Spray from a patrol robot's front tyres must be kept off the lamps' leads and the nose. On each side a frame rail, 30 wide and 330 high at its top, runs 140 from the middle and offers M6 threads 252 and 352 ahead of it; a deck ends at 228. The tyre, 280 x 80, spans 243 to 323 from the middle when it runs straight, turns about an axle 297 ahead and 140 high, rises 20, and when steered reaches 455 forward at 254 from the middle. Both sides together take 200 a year; the only loads are water, grit and shaking.

It only has to stop water, so 2 mm aluminium sheet will do: laser-cut, bent once and powder coated, and it doesn't rust where grit chips the coat.

The flat part lies on the rail, 186 long and 157 wide, and starts 4 ahead of the deck. At 330 high it stays 30 over the raised tyre. In front the sheet bends down by 72 degrees and runs on for 205, to about 133 above the floor. Leaning forward like that, it stays about 12 clear of the steered tyre even when that has risen by 20.

A sheet 140 wide would end 268 from the middle and the tyre ends at 323, so spray from 55 of the tyre's 80 width would pass outside it into the nose. So the sheet reaches out to 285. Metal can't go much further, since the shell narrows toward the nose, and a rubber strip covers the last 38. The strip is 60 wide, 3 thick and 400 long. It is riveted along the sheet's outer edge, on the side away from the tyre, with washers on the rubber, and trimmed to the shell.

Two screws hold it along one edge. I repeat their holes along the other edge, so the same piece fits left and right, and the shop keeps one part instead of two. The two screw holes left over lie above the tyre, but 6.4 rivets fit them too, so they hold the strip there and need no plugs. Three more rivets hold it down the front. Their holes are repeated along the other edge in the same way, and the three left empty there get a rivet each to close them. Strip and rivets are bought, and the model below leaves them out.

The part in FreeCAD (millimetres):

```python
"""Wheel liner."""

import math
import FreeCAD as App
import Part
from FreeCAD import Vector

SIDES = (1, -1)  # right, left
RAIL_X = 140
LINER_XS, LINER_YS, LINER_BOLT_YS = (128, 285), (232, 418), (252, 352)  # over the front wheels
LINER_RIVETS = (20, 105, 190)  # down the front, from the bend; they hold the rubber strip
SHELF_T = 2
CLEAR = {3: 3.4, 4: 4.5, 5: 5.5, 6: 6.6, 8: 9, 10: 10.5}
Z = Vector(0, 0, 1)


def flange(t, a, b, angle, length, holes=()):
    """A flange on the edge a to b of a sheet that lies left of it, bent up (or down) at a radius of 1.5 t. holes: (from its middle, from the bend, d)."""
    a, b, up, radius = Vector(*a), Vector(*b), math.copysign(1, angle), 1.5 * t
    along = (b - a).normalize()
    out_dir = along.cross(Z)
    hinge, hinge_dir = a + Z * (t / 2 + up * (t / 2 + radius)), along * -up
    root_face = Part.Face(Part.makePolygon([a, b, b + Z * t, a + Z * t, a]))
    leaf = root_face.extrude(out_dir * length)
    for s, out, d in holes:
        leaf = leaf.cut(Part.makeCylinder(d / 2, t, (a + b) * 0.5 + along * s + out_dir * out))
    bend = root_face.revolve(hinge, hinge_dir, abs(angle))
    return bend.fuse(leaf.rotated(hinge, hinge_dir, abs(angle)))


LINER_HALF = (LINER_XS[1] - LINER_XS[0]) / 2
LINER_HOLE_X = sum(LINER_XS) / 2 - RAIL_X  # from the liner's middle to the holes along either edge
LINER_FLANGES = [((LINER_HALF, LINER_YS[1]), (-LINER_HALF, LINER_YS[1]), -72, 205, [(side * LINER_HOLE_X, run, CLEAR[6]) for side in SIDES for run in LINER_RIVETS])]


def make_wheel_liner():
    """With holes along both edges, it fits either side. x runs from its own middle, 206.5 from the robot's; y ahead from the robot's middle; z up from the rail's top, 330 above the floor."""
    liner = Part.makeBox(2 * LINER_HALF, LINER_YS[1] - LINER_YS[0], SHELF_T, Vector(-LINER_HALF, LINER_YS[0], 0))
    for side in SIDES:  # screws on the rail, 6.4 rivets on the other edge
        for y in LINER_BOLT_YS:
            liner = liner.cut(Part.makeCylinder(CLEAR[6] / 2, SHELF_T, Vector(side * LINER_HOLE_X, y, 0)))
    return liner.multiFuse([flange(SHELF_T, *bend) for bend in LINER_FLANGES]).removeSplitter()


result = make_wheel_liner()
Part.show(result)
```
